A repair shop must be able to part the three phase wires of a 400 V class servo motor from its potted winding by hand, and this insulating body holds the three socket contacts that do it, 3,000 a year. From the face of the winding's resin, three 3.6 mm pins rise 11.4 mm, 30° apart on a 55.7 mm radius, through 11 mm holes in an aluminium floor that lies from 1.4 to 4.9 mm; an M3 boss on the same radius, midway between the first two pins, ends at 10.4 mm. The contacts are 5.2 mm outside, with a knurled seat, and 16 mm long and carry 14.8 A, with 42 A for a second, or in one phase at a standstill 21 A, with 60 A for a second, the air around them may reach about 115 °C, and a wrong order of phases must be impossible.

Live contacts have to pass an earthed floor, so each sits in its own tower, 8 mm across, which leaves 1.5 mm to the edge of the hole. The towers are 18 mm long and begin 0.5 mm above the resin, so the plastic covers the contact through the whole floor.

Because the three towers stand on an arc, the plug fits one way only, and no phases can be swapped at the pins. But the towers are alike, so without marks a contact is easily pressed into the wrong one, which swaps two phases and misses the need. So the letters U, V and W, 3 mm high and raised 0.3 mm, stand on top beside the first, second and third tower. A letter can still be overlooked, and the shape doesn't stop a wrong contact, so the plug by itself still misses the need. The order of the wires in each plug is therefore checked with a continuity tester before it is fitted; only that test keeps a wrong order out of the motor. A curved flange, 10 mm wide and 2 mm thick, joins the towers at the height of the boss and carries the letters. A single screw holds it against vibration.

Each contact is pressed in from the wire's side, with 0.06 mm of grip, until it meets a 2 mm floor with a hole for the pin.

PPS-GF40 stays stiff enough at 115 °C. The mould parts under the flange, and pins in the upper half form the bores, and pins in the lower half the funnels at their mouths.

The model, in CadQuery:

```python
"""Phase plug. Three towers on an arc, which fits the terminals one way only. They reach through the aluminium floor, and one screw holds the flange; z = 0 is their mouth."""

from math import atan2, cos, degrees, hypot, radians, sin
import cadquery as cq

HOUSING_AT, HOUSING_L = 14, 210
REAR_AT = HOUSING_AT + HOUSING_L
EARTH_TOP = 17
STACK_AT = 50
TEETH, SHEETS, SHEET_T = 12, 436, 0.35                  # the stator's teeth and sheets, from which the places of the pins and the resin's face follow
CORE_L = SHEETS * SHEET_T
STACK_END = STACK_AT + CORE_L
HALF_PITCH = 180 / TEETH
WIRE_PITCH = 1.92
LAYERS = (10, 8, 6)
FIRST_TURN, INNER_LAYER = 37.35, 6.8
END_LEAD = (FIRST_TURN + (LAYERS[0] - 1) * WIRE_PITCH, -INNER_LAYER - 2 * WIRE_PITCH)
TRAY_AT = STACK_END + 19
TRAY_FLOOR = 1.5
TAB_H = 6
LINK_AT = TRAY_AT + TRAY_FLOOR
LEAD_END = LINK_AT + TAB_H
TERMINAL_TEETH = (10, 11, 0)
POTTING_REAR = LEAD_END + 1.5
TERMINAL_D = 3.6
CONTACT_D = 5.2
CONTACT_GRIP = 0.06
TOWER_D, TOWER_AT, TOWER_L, TOWER_FLOOR, PLUG_FLANGE = 8, POTTING_REAR + 0.5, 18, 2, (10, 2)


def polar(r, angle):
    return r * cos(radians(angle)), r * sin(radians(angle))


def turned(point, angle):
    """The point (x, y, ...) turned about z."""
    c, s = polar(1, angle)
    return (point[0] * c - point[1] * s, point[0] * s + point[1] * c, *point[2:])


def revolved(*corners):
    """A half section (radius, z) revolved about z."""
    return cq.Workplane("XZ").polyline(corners).close().revolve(360, (0, 0), (0, 1))


TOOTH_ANGLES = [2 * HALF_PITCH * k for k in range(TEETH)]
PHASE_LEADS = [turned(END_LEAD, TOOTH_ANGLES[k]) for k in TERMINAL_TEETH]
TERMINAL_R, TERMINAL_ANGLE = hypot(*END_LEAD), degrees(atan2(*PHASE_LEADS[0][::-1]))
PLUG_BOSS = polar(TERMINAL_R, TERMINAL_ANGLE + HALF_PITCH)

# The letters U, V and W, 3 high, as corners (across, up); up is outward on the flange
LETTERS = [
    [(-1.2, 1.5), (-1.2, -0.9), (-0.6, -1.5), (0.6, -1.5), (1.2, -0.9), (1.2, 1.5), (0.6, 1.5), (0.6, -0.9), (-0.6, -0.9), (-0.6, 1.5)],
    [(-1.3, 1.5), (-0.3, -1.5), (0.3, -1.5), (1.3, 1.5), (0.65, 1.5), (0, -0.6), (-0.65, 1.5)],
    [(-1.9, 1.5), (-1.2, -1.5), (-0.6, -1.5), (0, 0.5), (0.6, -1.5), (1.2, -1.5), (1.9, 1.5), (1.3, 1.5), (0.9, -0.4), (0.3, 1.5), (-0.3, 1.5), (-0.9, -0.4), (-1.3, 1.5)],
]
LETTER_RISE, LETTER_STEP = 0.3, 8                       # the step, in degrees, from a tower to its letter, clears the screw's washer
LETTER_ANGLES = [TERMINAL_ANGLE + LETTER_STEP, TERMINAL_ANGLE + 2 * HALF_PITCH - LETTER_STEP, TERMINAL_ANGLE + 4 * HALF_PITCH - LETTER_STEP]

width, thick = PLUG_FLANGE
flange, r, bore = REAR_AT + EARTH_TOP - TOWER_AT, TOWER_D / 2, (CONTACT_D - CONTACT_GRIP) / 2
inner, outer = TERMINAL_R - width / 2, TERMINAL_R + width / 2
first, middle, last = [TERMINAL_ANGLE + k * HALF_PITCH for k in (0, 2, 4)]
plug = (
    cq.Workplane("XY", origin=(0, 0, flange))
    .moveTo(*polar(outer, first))
    .threePointArc(polar(outer, middle), polar(outer, last))
    .threePointArc(turned((TERMINAL_R, width / 2), last), polar(inner, last))
    .threePointArc(polar(inner, middle), polar(inner, first))
    .threePointArc(turned((TERMINAL_R, -width / 2), first), polar(outer, first))
    .close()
    .moveTo(*PLUG_BOSS)
    .circle(3.8 / 2)
    .extrude(thick)
)
# each letter shows which phase's contact its tower takes
for letter, angle in zip(LETTERS, LETTER_ANGLES):
    corners = [turned((TERMINAL_R + y, -x), angle) for x, y in letter]
    plug = plug.union(cq.Workplane("XY", origin=(0, 0, flange + thick)).polyline(corners).close().extrude(LETTER_RISE))

tower = revolved((0, 0), (r - 0.15, 0), (r, flange), (r + 0.1, flange + thick), (r, TOWER_L), (0, TOWER_L))
room = revolved((0, 0), (bore + 0.2, 0), (TERMINAL_D / 2 + 0.2, TOWER_FLOOR - 1), (TERMINAL_D / 2 + 0.2, TOWER_FLOOR), (bore, TOWER_FLOOR), (bore, TOWER_FLOOR + 5),
                (bore + 0.1, TOWER_FLOOR + 5.5), (bore + 0.3, TOWER_L), (0, TOWER_L))
for x, y in PHASE_LEADS:
    plug = plug.union(tower.translate((x, y, 0))).cut(room.translate((x, y, 0)))

result = plug
```
